Each eye of our robot has a dark, shiny pupil, and a depth camera hides behind it. Design the pupil.

It sits in an opal acrylic ring. Measured back from the ring's front rim, the seat is Ø90.1 and 3.5 mm deep, down to a ledge 3 mm wide. The camera works at 940 nm. Its sender and receiver lie 20 mm to either side of the eye's axis, some 6 mm behind the pupil, and look 20° downward. A foam baffle presses on the pupil's back to keep reflected light out of the receiver, so it has to seal there.

People shouldn't see the camera. The pupil gets fingerprints and is wiped often. We need 400 a year.

It has to look black and still pass 940 nm. Acrylic tinted with dyes does both; pigment would stop the infrared too. For 400 a year I turn the lenses from rod and polish them, and save an optical mould.

The diameter is 90 mm, 0.1 under the seat. The edge is 3 mm thick, so it ends 0.5 mm below the rim, where a cloth doesn't catch it. It is bonded on the ledge.

The back is flat, because the foam must seal on it all round. The front is domed by 2 mm, which gives the eye its highlight. That dome has a price: with a radius of 507 mm it acts as a weak lens of about 1 m focal length, and bends the view 20 mm off the axis by 20 / 1,035 rad, or 1.1°. This is the same in every eye and is calibrated out. A stronger dome would look livelier but bend the view more.

CAD program (build123d, mm):

```python
"""Eye lens."""

from functools import cache
from build123d import *

LENS_D = 90
LENS_T = 3
LENS_CROWN = 2
LENS_SPHERE = ((LENS_D / 2) ** 2 + LENS_CROWN ** 2) / (2 * LENS_CROWN)


@cache
def make_eye_lens():
    """Tinted with dyes that pass 940 nm, without pigment.
    The flat back lies on the ring's ledge at z = 0, and the dome faces +z; the ring's front rim is at z = 3.5."""
    with BuildPart() as lens:
        with BuildSketch(Plane.XZ):
            with BuildLine():
                Polyline((0, LENS_T + LENS_CROWN), (0, 0), (LENS_D / 2, 0), (LENS_D / 2, LENS_T))
                RadiusArc((LENS_D / 2, LENS_T), (0, LENS_T + LENS_CROWN), -LENS_SPHERE)
            make_face()
        revolve(axis=Axis.Z)
    return lens.part


result = make_eye_lens()
```
